- Purpose: stops floating litter, 60 to 120 mm across, before it runs under a boat's deck.
- Datum: the underside of the deck, midway between two 3.4 mm holes that are 24 mm apart across the boat.
- The deck is 3 mm thick, and its front edge lies 10 mm ahead of the datum.
- The water surface is 22 mm below the datum. The side walls of the channel stand 72 mm to left and right.
- Load: the boat's full thrust of 1 N on any one point, plus knocks from any side as litter and branches arrive.
- Always wet in use; fresh water.
- Needed: 1 a year.

Litter of 60 mm must not slip past, yet a full-width grid would catch weed. Two prongs are enough. Set 48 mm apart over their outer faces, they leave 40 mm between them and 48 mm to each wall.

They slope forward and down from a plate 48 x 28 x 4 mm, reaching about 30 mm ahead of the bolts and 26 mm below the deck. So the tips meet the litter before the deck's edge does, and they stand about 4 mm in the water. Prongs that reach only 23 mm below the deck would stand 1 mm in it, and a ripple would let low litter slip under them.

Knocks come from any side, which rules out a print with weak layers. Sintered PA12 is nearly as strong in every direction. Each prong is 4 mm thick and about 8.6 mm deep at its root. The full 1 N sideways at a tip, 19 mm away, gives 0.8 MPa, so there is plenty left for knocks. The tips are rounded to 1.5 mm.

The part in OpenSCAD (millimetres):

```openscad
// Prong bracket.

$fn = 96;

M3_HOLE = 3.4;
FOOT = 4;  // flanges that are bolted to the deck
PRONG_W = 48;
PRONG_T = 4;
PRONG_BOLT_X = 12;
PRONG_PLATE = [-19, 9];  // from the bolts
PRONG_SIDE = [[0, 0], [-19, 0], [-24, -6], [-31, -25], [-27, -26], [-17, -11], [0, -FOOT]];  // the water is 22 down
SIDES = [1, -1];
TIP = [3, 4];  // the rounded corners of PRONG_SIDE
TIP_R = 1.5;
eps = 0.01;

function unit(v) = v / norm(v);

// Arc that rounds the convex corner p between a and b, counterclockwise.
function rounded(a, p, b, r, steps = 24) =
    let (
        u = unit(a - p),
        v = unit(b - p),
        half = acos(u * v) / 2,
        centre = p + unit(u + v) * r / sin(half),
        start = p + u * r / tan(half) - centre,
        from = atan2(start[1], start[0]),
        sweep = 180 - 2 * half
    )
    [for (i = [0:steps])
        let (t = from + sweep * i / steps)
        centre + r * [cos(t), sin(t)]];

module side() {
    polygon(concat(
        [for (i = [0:TIP[0] - 1]) PRONG_SIDE[i]],
        [for (i = TIP, p = rounded(PRONG_SIDE[i - 1], PRONG_SIDE[i], PRONG_SIDE[i + 1], TIP_R)) p],
        [for (i = [TIP[1] + 1:len(PRONG_SIDE) - 1]) PRONG_SIDE[i]]
    ));
}

difference() {
    union() {
        translate([-PRONG_W / 2, PRONG_PLATE[0], -FOOT])
            cube([PRONG_W, PRONG_PLATE[1] - PRONG_PLATE[0], FOOT]);
        for (x = [-PRONG_W / 2, PRONG_W / 2 - PRONG_T])
            translate([x, 0, 0])
                rotate([90, 0, 90])
                    linear_extrude(PRONG_T)
                        side();
    }
    for (s = SIDES)
        translate([s * PRONG_BOLT_X, 0, -FOOT - eps])
            cylinder(d = M3_HOLE, h = FOOT + 2 * eps);
}
```
